Design the hollow spindle of a tool grinder's work head: 250 rpm, 130 N m, 450 N m tilt; 300 a year. All stations are mm behind the nose face.

Outside: flinger, bore 123, 3-16; lip seal on 125, 17-29; main bearing, bore 120, 47-87, its inner ring held by 22 M6 on 135; rotor hub, bore 90.1, seated at 173, eight M6 on 105 and a 4 mm dowel, its guide bore of 119.3 sliding over the part ahead; spacer, ball bearing, encoder hub, bore 90, 185-232; locknut M90x2, 232-244; lip seal on 80, 247-254.

Inside: 7:24 taper, 69.85 at the nose face, 101.8 long; gripper petals, closed in a 40 bore behind 135, open ahead of 131; drawbar head 39.95, stopping at 178; disc springs, 70 outside, seated at 182; release force forward, 33.6 kN.

Nose: four M8 on 100, two on 110. Holders change 700,000 times.

Holders, petals and springs all rub inside this shaft, while its tail must take a fine thread. So it is 16MnCr5, turned and drilled soft, then case-hardened with that thread masked and the tapped holes plugged. Journals, faces and taper are ground afterwards.

The outside steps down rearward from a 160 mm flange, so every part slides on from its own end. The flange is 13 mm thick and tapped through for the 22 bearing screws. The release force of 33.6 kN puts 1.5 kN on each.

Behind the taper the bore opens to 48 mm, where the petals swing free, then slopes to 40 mm and closes them. The slope at the taper's end lets cleaning air sweep the room out. A 36 mm shoulder stops the drawbar; its rear face, 4 mm on, seats the springs in a 73 mm bore.

That bore leaves 8.5 mm of wall under the 90 mm journal and 3.5 mm under the last seal, where the shaft carries only the lip.

The part in build123d (millimetres):

```python
"""Spindle."""

import math
from collections import namedtuple
from dataclasses import dataclass
from build123d import *

Thread = namedtuple("Thread", "name d pitch core clear")
M6 = Thread("M6", 6, 1, 5, 6.6)
M8 = Thread("M8", 8, 1.25, 6.8, 9)
carbide_point, hss_point = 140, 118  # the mill's drills, and those of the jigs
run_out = 2  # pitches drilled below a blind thread
loose = 0.1
dowel_slip_d = 4.3
FRONT, REAR = -1, 1
Groove = namedtuple("Groove", "mouth floor z w")  # from one diameter to another, from z rearward


@dataclass(frozen=True)
class Holes:
    """Like holes. Each place lies at a mouth, with its z out of the metal; with a thread, depth is the thread's."""
    places: list
    d: float
    depth: float
    thread: Thread = None
    sink: tuple = None
    through: bool = False
    reamed: bool = False
    point: float = carbide_point

    @property
    def drilled(self):
        return self.depth + (0 if self.through else run_out * self.thread.pitch if self.thread else 0.6 * self.reamed)

    @property
    def tip(self):
        return self.d / 2 * math.tan(math.radians(90 - self.point / 2))


def tapped(places, thread, depth, **more):
    return Holes(places, thread.core, depth, thread, **more)


def spaced(count, first=0):
    return [first + k * 360 / count for k in range(count)]


def polar(d, angle, z=0):
    return Vector(d / 2 * math.cos(math.radians(angle)), d / 2 * math.sin(math.radians(angle)), z)


def facing(point, way):
    return Location(Plane(origin=point, z_dir=way))


def circle(d, angles, z, side):
    """Places on a pitch circle, in a face that looks to the FRONT or the REAR."""
    return [facing(polar(d, a, z), (0, 0, side)) for a in angles]


def steps(*lands):
    """A stepped outline from lands (diameter, from z, to z, chamfer in front, chamfer behind), front to rear."""
    return [point for d, z0, z1, c0, c1 in lands for point in ((d, z0, c0), (d, z1, c1))]


def chamfered(outside, inside):
    """The corners (diameter, z) of a turned piece's half section, with its chamfers cut."""
    ring, corners = outside + inside[::-1], []
    for before, (d, z, c), after in zip([ring[-1], *ring], ring, [*ring[1:], ring[0]]):
        for other in (before, after) if c else ():
            part = c / math.hypot((other[0] - d) / 2, other[1] - z)
            corners.append((d + (other[0] - d) * part, z + (other[1] - z) * part))
        if not c and (d, z) not in corners:
            corners.append((d, z))
    return corners


def half_section(outside, inside):
    with BuildSketch(Plane.XZ) as section:
        Polygon(*[(d / 2, z) for d, z in chamfered(outside, inside)][::-1], align=None)
    return section.sketch


def ring_section(outer, inner, z0, z1, c=0):
    return half_section(steps((outer, z0, z1, c, c)), steps((inner, z0, z1, c * bool(inner), c * bool(inner))))


def recess(*grooves):
    for g in grooves:
        revolve(ring_section(max(g.mouth, g.floor), min(g.mouth, g.floor), g.z, g.z + g.w), Axis.Z, mode=Mode.SUBTRACT)


def drill(*patterns):
    for holes in patterns:
        lands = [holes.sink] if holes.sink else []
        lands += [(holes.thread.d, holes.depth)] if holes.thread else []
        lands += [(holes.d, holes.drilled)] if not (holes.thread and holes.through) else []
        tops = [0, *(depth for _, depth in lands)]
        wall = steps(*[(d, -depth, -top, 0, 0) for (d, depth), top in zip(lands, tops)][::-1])
        tool = Solid.revolve(half_section(wall, steps((0, -holes.drilled - (0 if holes.through else holes.tip), 0, 0, 0))).face(), 360, Axis.Z)
        with Locations(*holes.places):
            add(tool, mode=Mode.SUBTRACT)


flange_t = 20
raised_h = 26
nose_d, nose_proud, mouth_d, mouth_depth = 123, 3, 79, 7
main_bore = 120
main_h = 40
main_inner_pcd = 135
main_inner_angles = [a for a in spaced(24) if a % 180]  # two places hold the bearing's own screws
tail_d = 90
front_seal = (125, 150)
tail_seal, tail_seal_w = (80, 100), 7  # shuts the encoder's room off from springs and cylinder
taper_d, taper_l, taper_slope = 69.85, 101.8, 7 / 24  # ISO 7388 / MAS 403 size 50, gauge line in the nose face: a holder's flange stands 3 clear
y_raised = -flange_t - raised_h
y_nose = y_raised - nose_proud
y_main = -2
y_rotor = 124
y_scale = 183
y_end_wall = 198  # of the encoder's room
y_tail = y_end_wall + tail_seal_w
y_ramp = 86
y_stop = 129
y_spring = 133
clock_angle = 270
spindle_flange_d = 160
spindle_flange_t = 13
relief_d, relief_slope_l, gripper_d, stop_bore, spring_bore = 48, 7, 40, 36, 73  # the petals open into the relief; its slope lets the air sweep it out
shank_d, flinger_w, locknut_w, lead_in, rotor_pcd, rotor_angles = 119, 13, 12, 2, 105, spaced(8, 22.5)
z_flange = y_main - spindle_flange_t - y_nose
z_main, z_rotor, z_locknut = y_main - y_nose, y_rotor - y_nose, y_scale - y_nose
z_flinger, z_seal_track = nose_proud + flinger_w, z_locknut + locknut_w + 2
spindle_l, z_ramp = y_tail - y_nose, y_ramp - y_nose
taper_mouth_d, taper_small_d = (taper_d - z * taper_slope for z in (mouth_depth, taper_l))
spindle_outside = [*steps((nose_d - loose, 0, z_flinger, 0.8, 0), (front_seal[0], z_flinger + lead_in, z_flange, 0, 0),
                          (spindle_flange_d, z_flange, z_main, 1, 0.5), (main_bore, z_main, z_main + main_h, 0, 0)),
                   *steps((shank_d, z_main + main_h + lead_in, z_rotor, 0, 1), (tail_d, z_rotor, z_seal_track, 0, 1.5), (tail_seal[0], z_seal_track, spindle_l, 0, 1.2))]
spindle_inside = [*steps((mouth_d, 0, mouth_depth, 0.3, 0)), (taper_mouth_d, mouth_depth, 0), (taper_small_d, taper_l, 0),
                  *steps((relief_d, taper_l + relief_slope_l, z_ramp - (relief_d - gripper_d) / 2, 0, 0), (gripper_d, z_ramp, y_stop - y_nose, 0, 0),
                         (stop_bore, y_stop - y_nose, y_spring - y_nose, 0, 0.5), (spring_bore, y_spring - y_nose, spindle_l, 0, 0.5))]  # behind the taper
spindle_reliefs = [Groove(main_bore, main_bore - 1, z_main, 3), Groove(tail_d, tail_d - 1, z_rotor, 3), Groove(tail_d, tail_d - 3, z_locknut - 3, 4)]
nose_taps = tapped(circle(100, spaced(4), 0, FRONT) + circle(110, spaced(2, 135), 0, FRONT), M8, 16)
spindle_bearing_taps = tapped(circle(main_inner_pcd, main_inner_angles, z_flange, FRONT), M6, spindle_flange_t, through=True)
spindle_rotor_taps = tapped(circle(rotor_pcd, rotor_angles, z_rotor, REAR), M6, 13, point=hss_point)
spindle_dowel = Holes(circle(rotor_pcd, [clock_angle], z_rotor, REAR), dowel_slip_d, 7, point=hss_point)

with BuildPart() as spindle:
    revolve(half_section(spindle_outside, spindle_inside), Axis.Z)
    recess(*spindle_reliefs)
    drill(nose_taps, spindle_bearing_taps, spindle_rotor_taps, spindle_dowel)

result = spindle.part
```
